We need the part that closes the rear opening of a robot's base and carries its sockets. Datum is the opening's centre, u to the right and v up, seen from outside.

- Opening: 310 × 264, corners R20. Eight M6 threads surround it at u = 0, ±172 and v = 0, ±149. The recess ends at u = ±188, v = -166 and +186.
- A foam gasket, 4 mm free and 2.8 squeezed, lies between.
- Motor socket at (-100, 58): its body passes through with 69 × 84, its M5 threads are at 65 × 110.
- Data socket M20 at (10, -25); earth bolt M8 at (-10, -95).
- Inside, a steel channel 100 wide and 40 high stands square to it, centred on u = -100, top at v = -9. Its cable clamp, 224 mm in, bears about 100 N.

Everything is wired on the bench, then pushed in. IP65; 600 a year.

A flat plate does the whole job, so it is laser cut from 3 mm S235, with every opening in one cut. Mild steel also lets the channel be welded straight to its inner side, which needs no screw holes to seal. It is painted after that, with a circle of 20 mm round the earth bolt's hole masked on the inner side: the bolt must bear on bare steel there, or paint and foam would leave the panel without an earth.

The outline is 370 × 326 with R8 corners. That leaves 3 mm to each side of the recess, and a gasket band 30 mm wide at the sides and 31 above and below. The eight 6.6 mm holes run near the middle of this band, at most 172 mm apart, so that the foam is pressed all round.

The motor socket gets a window of 71 × 86, 1 mm clear of its body on each side, and four 5.5 mm holes. The data socket gets 20.4 mm and the earth bolt 8.5. All three lie inside the base's opening, so what is mounted behind them passes through when the panel is pushed in.

The part in build123d (millimetres):

```python
"""Socket panel."""

from build123d import *

PANEL_WIDTH = 370
PANEL_HEIGHT = 326
PANEL_THICK = 3
PANEL_SCREWS = [(u, v) for u in (-172, 0, 172) for v in (-149, 0, 149) if u or v]
SOCKET_CUTOUT = (71, 86)
SOCKET_HOLES = (65, 110)
POWER_SOCKET, DATA_SOCKET, EARTH_STUD = (-100, 58), (10, -25), (-10, -95)  # on the panel, seen from outside

with BuildPart() as panel:
    with BuildSketch():
        RectangleRounded(PANEL_WIDTH, PANEL_HEIGHT, 8)
        with Locations(PANEL_SCREWS):
            Circle(3.3, mode=Mode.SUBTRACT)
        with Locations(POWER_SOCKET):
            RectangleRounded(*SOCKET_CUTOUT, 3, mode=Mode.SUBTRACT)
            with GridLocations(*SOCKET_HOLES, 2, 2):
                Circle(2.75, mode=Mode.SUBTRACT)
        with Locations(DATA_SOCKET):
            Circle(10.2, mode=Mode.SUBTRACT)
        with Locations(EARTH_STUD):
            Circle(4.25, mode=Mode.SUBTRACT)
    extrude(amount=PANEL_THICK)

result = panel.part
```
